The underside of a drone's motor pod needs closing against stones and fingers, while cooling air goes in and water runs out. The pod ends in a flat ring, 58 mm inside and 61 mm outside, with two M3 threads 26 mm either side of its centre; above it, air passes through two arc-shaped slots, each 90 degrees long between the centres of its round ends and 9 mm wide at a radius of 24 mm, midway between the threads, and a turning screw head comes within 4.3 mm of the ring's plane. It sees rain, dust and spray mist but no real load, and 6,000 are made a year.

Nothing loads this part but air, so a flat disc does the job. I laser-cut it from 1 mm 6061, tumble it and anodise it against the spray. At 61 mm it ends flush with the pod's ring, and being flat it keeps the full 4.3 mm from the turning screw.

Ten 7 mm holes lie on a radius of 24 mm, straight under the pod's air slots, five to each slot. Together they open 385 mm². They are the pod's lowest points, so they also drain it.

The holes are 24 degrees apart, which leaves webs of 3 mm between them and 3 mm to the edge. That keeps the disc stiff enough not to rattle. Two 3.4 mm holes take the screws.

The part in CadQuery (millimetres):

```python
"""Pod cover."""

import math
import cadquery as cq

CLEAR = {3: 3.4, 4: 4.5, 5: 5.5}
POD_FOOT_D = 61
POD_COVER_T = 1
POD_COVER_SCREWS = [(0, -26), (0, 26)]
AIR_R, AIR_D = 24, 7


def polar(r, angle):
    return r * math.cos(math.radians(angle)), r * math.sin(math.radians(angle))


result = (
    cq.Workplane("XY")
    .circle(POD_FOOT_D / 2)
    .extrude(POD_COVER_T)
    .pushPoints(POD_COVER_SCREWS)
    .circle(CLEAR[3] / 2)
    .cutThruAll()
    .pushPoints([polar(AIR_R, a + b) for a in (0, 180) for b in range(-48, 49, 24)])
    .circle(AIR_D / 2)
    .cutThruAll()  # air holes and drains
)
```
